While a breaker truck stands disconnected, its control plug needs a place to rest on the front of a flat, upright sheet-metal shield. The plug is 44 mm thick, 180 long and 68 high, weighs 0.48 kg and stands upright with its long side along the shield; it is put down and lifted off by hand and must not slide off when the truck is pushed. The only fixing point is a hole for one M6 screw. Measured from it, the shield's top edge is 94 up and the plug must stay below that; a hose elbow passes 15 below, and the cabinet's door leaves 104 in front. The part must be earthed; 3,000 a year are needed.

What is asked for is a small shelf with a rim, hung on one screw. Sheet DC01 of 2 mm, laser-cut and folded twice, gives back plate, shelf and rim in one piece. The shelf's top is 16 above the screw, so the plug ends at 84, which is 10 under the shield's edge, and the screw's head stays free below the shelf. Between rim and shield there is 50 for a plug of 44, enough to set it down without aiming. The rim stands 24 above the shelf and stops the plug from sliding forward. A width of 60 under the plug's middle is enough: at the rear fold 4.7 N x 25 mm / 40 mm3 gives 3 MPa. The back plate ends 10 below the screw, 5 higher than the hose elbow. It is powder coated, with the screw's seat left bare for earthing.

CAD program (CadQuery, mm):

```python
"""Plug holder. The control plug is parked on it; its bolt is at the origin."""

import cadquery as cq

CLEAR = {3: 3.4, 4: 4.5, 5: 5.5, 6: 6.6, 8: 9, 10: 11, 12: 13, 16: 17}
SKIN = 2
HOLDER_BOLT = (-92, 550)
CONTROL_PLUG = (44, 180, 68)
PARK_Z = 566


def edge_at(x, z):
    """Selects the bend edge whose middle is at (x, 0, z)."""
    return cq.selectors.NearestToPointSelector((x, 0, z))


m, shelf, front = SKIN / 2, PARK_Z - HOLDER_BOLT[1] - SKIN / 2, -CONTROL_PLUG[0] - 3.5 * SKIN

holder = (
    cq.Workplane("XZ")
    .polyline([
        (0, -10),
        (0, shelf + m),
        (front + m, shelf + m),
        (front + m, shelf + 25),
        (front - m, shelf + 25),
        (front - m, shelf - m),
        (-SKIN, shelf - m),
        (-SKIN, -10),
    ])
    .close()
    .extrude(30, both=True)
)

# The inside radius of each bend is SKIN, the outside radius 2 * SKIN
holder = holder.edges(edge_at(0, shelf + m) + edge_at(front - m, shelf - m)).fillet(2 * SKIN)
holder = holder.edges(edge_at(-SKIN, shelf - m) + edge_at(front + m, shelf + m)).fillet(SKIN)

bolt_hole = cq.Workplane("YZ").circle(CLEAR[6] / 2).extrude(-SKIN)

result = holder.cut(bolt_hole)
```
